Six posts hang a quadcopter's equipment tray 18 mm below its cross ribs, so 1,200 are needed a year. The ribs are 6 mm wide where the posts meet them. From above, M3 screws reach 4 to 5.7 mm past the rib's underside; from below, M3 screws reach 5 mm past the tray's top. The tray carries a payload that pulls 36 N in a 3 g jolt, and wiring passes close by on all sides.

Even if two posts took the whole 36 N, each would carry 18 N, which is nothing for an M3 thread in aluminium. So the post can be as slim as its seat: 6 mm round, the width of the rib, which leaves the space beside it to the wiring.

It is a piece of 6061 bright bar, 18 mm long, used at its stock diameter. One 2.5 mm hole goes right through, so both threads share a tap drill and chips fall out. Each end is threaded M3 for 7 mm, which takes the longest screw of 5.7 mm with some to spare, and the two screws can't meet. The edges have 0.3 mm chamfers. Both ends are alike, so it can't be fitted upside down.

CAD program (FreeCAD, mm):

```python
"""Spacer. Hangs the avionics tray under a rib"""

import FreeCAD as App
import Part
from FreeCAD import Vector

LEAD_IN = 0.3
SPACER_D = 6
SPACER_L = 18
SPACER_THREAD = 7

part = Part.makeCylinder(SPACER_D / 2, SPACER_L)
part = part.makeChamfer(LEAD_IN, [e for e in part.Edges if isinstance(e.Curve, Part.Circle)])
part = part.cut(Part.makeCylinder(2.5 / 2, SPACER_L))
for z in (SPACER_L - SPACER_THREAD, 0):
    part = part.cut(Part.makeCylinder(3 / 2, SPACER_THREAD, Vector(0, 0, z)))

result = part
Part.show(result)
```
